A robot's brush head swings on two pins. This lug joins the head's beam to one of them. Datum: middle of the beam's rear face, at the lug's centre plane.

- The beam is 40 mm high and takes M5 screws at 10 mm above and below its middle, anywhere along its length.
- The pin's axis is level, 54 mm behind the face and 4 mm above the middle.
- A plastic bush, 12 mm outside and 10 mm long with a 1 mm flange, runs on the pin.
- The fixed arm's side lies 7.3 mm inboard of the centre plane, with the bush flange between. The pin's head lies 6.3 mm outboard.
- The arm's foot begins 77 mm behind the beam.
- Loads at the pin: 500 N fore and aft, 200 N sideways.
- Outdoor, wet; 400 a year.

The job needs a flat foot on the beam and a thin web standing square to it. A 6061-T6 T section has both in one piece, so a 40 mm slice is sawn off and only the web is milled. No weld can pull the pin's axis out of line.

Arm and pin head leave 12.6 mm once the bush flange is in. The 12 mm web fits with 0.3 mm on each side. The eye is 24 mm across around a 12 mm reamed hole for the bush, and 500 N on its two 6 x 12 mm sides is only 3.5 MPa. The web tapers from the full 40 mm at the foot to the eye.

Sideways load is the harder case: 200 N × 45.5 mm on a root 40 x 12 mm gives 9.5 MPa. The foot is 70 mm wide, with four screws 50 mm apart along the beam to resist that tipping. The eye ends 66 mm behind the beam, clear of the arm's foot.

The model, in CadQuery:

```python
"""Lug. The origin is the datum; x runs back from the beam, y up and z to the left along it."""

import math
import cadquery as cq

SIDES = (-1, 1)  # right and left, or below and above
CLEAR = {3: 3.4, 4: 4.5, 5: 5.5, 6: 6.6}
MOUNT_PITCH = 50
BEAM_W = 20
BEAM_H = 40
BEAM_X = 426
BEAM_Z = 68
BEAM_REAR = BEAM_X - BEAM_W / 2
BEAM_ROWS = [BEAM_Z + k * BEAM_H / 4 for k in SIDES]
TEE_W = 70
TEE_BASE = 8.5
TEE_WEB = 12
TEE_L = 40
PIVOT_X = 362
PIVOT_Z = 72
PIVOT_EYE = 12
BUSH_D = 12

LUG_EYE = (BEAM_REAR - PIVOT_X, PIVOT_Z - BEAM_Z)
BEAM_BOLTS = [(z - BEAM_Z, k * MOUNT_PITCH / 2) for z in BEAM_ROWS for k in SIDES]


def eye_web(eye):
    """A web that tapers from the foot to an eye."""
    tangents = []
    for s in SIDES:
        dx, dy = TEE_BASE - eye[0], s * TEE_L / 2 - eye[1]
        angle = math.atan2(dy, dx) - s * math.acos(PIVOT_EYE / math.hypot(dx, dy))
        tangents.append((eye[0] + PIVOT_EYE * math.cos(angle), eye[1] + PIVOT_EYE * math.sin(angle)))
    return (
        cq.Workplane("XY")
        .moveTo(*tangents[1])
        .lineTo(TEE_BASE, TEE_L / 2)
        .lineTo(0, TEE_L / 2)
        .lineTo(0, -TEE_L / 2)
        .lineTo(TEE_BASE, -TEE_L / 2)
        .lineTo(*tangents[0])
        .threePointArc((eye[0] + PIVOT_EYE, eye[1]), tangents[1])
        .close()
        .extrude(TEE_WEB / 2, both=True)
    )


d = 5

bolts = cq.Workplane("YZ").pushPoints(BEAM_BOLTS).circle(CLEAR[d] / 2).extrude(TEE_BASE)
bore = cq.Workplane("XY").center(*LUG_EYE).circle(BUSH_D / 2).extrude(TEE_WEB, both=True)

result = (
    cq.Workplane("XY")
    .box(TEE_BASE, TEE_L, TEE_W, centered=(False, True, True))
    .union(eye_web(LUG_EYE))
    .cut(bolts)
    .cut(bore)
)
```
